- One of the two upright plates by which a fork carriage runs in its mast.
- Datum: the rollers' line (x 0, forward positive) and the floor, with the carriage at mid-height.
- Two roller stubs are welded on at z 520 and 920, each with a 40 mm spigot and a 72 mm collar that takes a 5 mm fillet. Each roller presses with about 10 kN, fore or aft.
- Cross bars are welded on in front: one from x 90, z 440 to 690; one at z 1005 to 1025, also from x 90; and the bar by which the chains lift, from x 120, z 780 to 887.
- Behind, the plate must pass a floor edge at x −50.
- An M16 stop screw at (−8, 862) is needed on the left plate, and an M6 eye for a draw wire at (−30, 795) on the right.
- 240 a year.

I start from the gap behind. The plate's rear edge is at x −44, which passes the floor edge with 6 mm. It also leaves 8 mm outside the stub's collar, room for the 5 mm fillet, and 24 mm of steel behind the 40 mm hole.

In front the plate ends at x 90, flush against the lower and upper bars. The chain bar stands 30 mm further out, so a tongue 91 mm high reaches it. It is lower than the bar, which leaves 8 mm above and below for the weld, and its roots have a radius of 12 because the lifting force passes there.

It is laser-cut from 25 mm S355. That backs the 10 mm spigot fully and gives the M16 stop screw 12 turns.

Both threads go right through both plates, though each is used on one side only. That makes left and right one piece.

The model, in FreeCAD:

```python
"""Roller plate."""

import FreeCAD as App
import Part
from FreeCAD import Vector

CHANNEL = (160, 60, 18)  # depth, flange, wall of reach channels and outer rails
LEG_Y = 500
ROLLER_GAP = 47
STUB_SPIGOT = 40
MAST_X = 1380
MAST_Y = LEG_Y - 90
INNER_CHANNEL = (140, 55, 16)
INNER_Y = MAST_Y - CHANNEL[2] - ROLLER_GAP
FREE_X = 1410
DOG_X = 1372
DOG_Z = 862
PULLEY_R = 65
LINE_REACH = 25
BAR_X, BAR_T, LOW_BAR_Z, TOP_BAR_Z, WIRE_EYE_Z = 1470, 20, (440, 690), 1005, 795
ANCHOR_X = FREE_X + PULLEY_R + LINE_REACH
ANCHOR_Z = (780, 887)
CARRIER_X, CARRIER_T, FORK_ROLLERS = 1336, 25, (520, 920)
CARRIER_Y = INNER_Y - INNER_CHANNEL[2] - ROLLER_GAP
LIFT_WIRE = (1350, CARRIER_T + 15 - CARRIER_Y)
EDGE_BREAK = 0.3
LEFT = Vector(0, 1, 0)


def holes(d, depth, way, points):
    """Holes into a face that looks along way."""
    return [Part.makeCylinder(d / 2, depth, Vector(*p), way * -1) for p in points]


def break_edges(sheet, size):
    """Chamfers the cut edges of a flat sheet on both its faces."""
    cut = [e for e in sheet.Edges if abs(abs(e.CenterOfMass.y) - CARRIER_T / 2) < 1e-4]
    return sheet.makeChamfer(size, cut)


edge = EDGE_BREAK

back, front, tip = CARRIER_X - MAST_X, BAR_X - MAST_X, ANCHOR_X - MAST_X
bottom, top = LOW_BAR_Z[0], TOP_BAR_Z + BAR_T
tongue_low, tongue_high = ANCHOR_Z[0] + 8, ANCHOR_Z[1] - 8

outline = [
    (back + 15, bottom),
    (front, bottom),
    (front, tongue_low),  # a tongue reaches the anchor bar
    (tip, tongue_low),
    (tip, tongue_high),
    (front, tongue_high),
    (front, top),
    (back + 15, top),
    (back, top - 15),
    (back, bottom + 15),
]
points = [Vector(x, -CARRIER_T / 2, z) for x, z in outline]
part = Part.Face(Part.makePolygon(points + points[:1])).extrude(LEFT * CARRIER_T)

corners = [
    e for e in part.Edges
    if any(e.CenterOfMass.isEqual(Vector(front, 0, z), 1e-4) for z in (tongue_low, tongue_high))
]
part = part.makeFillet(12, corners)

part = part.cut(
    holes(STUB_SPIGOT, CARRIER_T, LEFT, [(0, CARRIER_T / 2, z) for z in FORK_ROLLERS])
    + holes(6, CARRIER_T, LEFT, [(LIFT_WIRE[0] - MAST_X, CARRIER_T / 2, WIRE_EYE_Z)])
    + holes(16, CARRIER_T, LEFT, [(DOG_X - MAST_X, CARRIER_T / 2, DOG_Z)])
)
part = break_edges(part, edge)

result = part
Part.show(result)
```
